- Floor of a classroom robot's controller case. It carries the circuit board and lies on a tray, flat but for a strap's channel 21 mm wide and 1 mm deep that runs across it at x = 0. Datum: the middle of the tray's top, x forward, y across.
- Board: 105 x 119.6 x 1.6 mm, underside at 4.2 mm. Solder tails reach 2.1 mm below it in a row near y = -45 and must keep 1 mm clear.
- Cover: its skirt surrounds the floor, 106.4 x 120.4 mm inside. Its bosses press on the board from above.
- Four M3 screws pass through cover, board and floor into the tray at x = ±44, y = ±56.
- Four 2.2 mm tapping screws with heads 4.2 across and 1.8 high close the case from below at x = -15.5 and 20.5, y = ±55. The heads mustn't touch the tray.
- Pupils push plugs into the board with about 30 N.
- One in each of 3,000 kits a year.

The floor lies on the tray and spans only the strap's channel, so a 1.5 mm plate of moulded ABS is enough: 30 N on a post over the channel's middle bends a strip 21 mm wide, which lies loose on the channel's edges, with 30 x 21 / 4 = 158 Nmm, about 20 MPa, and ABS bears some 40. It measures 105.9 x 119.9 mm, which leaves 0.25 mm a side in the skirt, and its upper edge is chamfered to find its way in.

Eight bosses rise to 4.2 mm under the board, one at each screw, so the screws clamp the board between these and the cover's bosses and don't bend it. Seven thin posts prop the board between them against the push of the plugs.

The tapping screws' bosses are wider, about 7.8 mm at the foot, because each holds a seat 4.8 mm across and 2.2 mm deep. The 1.8 mm head then lies 0.4 mm inside the underside.

Under the row of solder tails, 1.5 mm of floor would leave only 0.6 mm. A pocket 88 x 12 mm and 0.5 mm deep makes that 1.1 mm. Bosses and posts taper and also hold the part on the mould's core.

The part in CadQuery (millimetres):

```python
"""Controller base. Lies inside the cover's skirt and carries the board; four sunk screws close the case."""

import cadquery as cq

DRAFT = 1
M3_CLEAR = 3.3
LEAD_IN = 0.4
RAIL_Y = 56
CASE = (110, 124)
CASE_R = 3
CASE_WALL = 1.8
CASE_HOLE_X = 44
BASE_T = 1.5
BOARD_AT = 4.2
TAIL_POCKET, TAIL_POCKET_AT = (88, 12, 0.5), (-5, -43)  # leaves 1.1 under the motor sockets' tails
BASE_SCREWS = [(x, j * 55) for j in (-1, 1) for x in (-15.5, 20.5)]  # they close the case from below
TAPPING_HEAD = 4.2
TAPPING_CLEAR = 2.5
TAPPING_SEAT = 2.2
BOARD_POSTS = [(-34, -53), (2.5, -53), (-46, -5), (0, 0), (46, -8), (38, 30), (0, 45)]
BASE = tuple(size - 2 * CASE_WALL - 0.5 for size in CASE)
CASE_HOLES = [(i * CASE_HOLE_X, j * RAIL_Y) for j in (-1, 1) for i in (-1, 1)]


def cones(points, bottom_r, top_r):
    """Cones from the floor up to the board, one at each point."""
    cone = cq.Solid.makeCone(bottom_r, top_r, BOARD_AT)
    return cq.Workplane("XY").pushPoints(points).eachpoint(lambda loc: cone.moved(loc))


base = (
    cq.Workplane("XY")
    .placeSketch(cq.Sketch().rect(*BASE).vertices().fillet(CASE_R - CASE_WALL))
    .extrude(BASE_T, taper=DRAFT)
    .faces(">Z")
    .edges()
    .chamfer(LEAD_IN)
)

tail_pocket = (
    cq.Workplane("XY", origin=(*TAIL_POCKET_AT, BASE_T))
    .rect(*TAIL_POCKET[:2])
    .extrude(-TAIL_POCKET[2])
    .edges("|Z")
    .fillet(2)
)

base = (
    base.cut(tail_pocket)
    .union(cones(CASE_HOLES, 3.2, 3))
    .union(cones(BASE_SCREWS, 3.9, 3.7))
    .union(cones(BOARD_POSTS, 1.2, 1))
    .cut(cq.Workplane("XY").pushPoints(CASE_HOLES).circle(M3_CLEAR / 2).extrude(BOARD_AT))
    .cut(cq.Workplane("XY").pushPoints(BASE_SCREWS).circle(TAPPING_CLEAR / 2).extrude(BOARD_AT))
    .cut(cq.Workplane("XY").pushPoints(BASE_SCREWS).circle(TAPPING_HEAD / 2 + 0.3).extrude(TAPPING_SEAT))
)

result = base
```
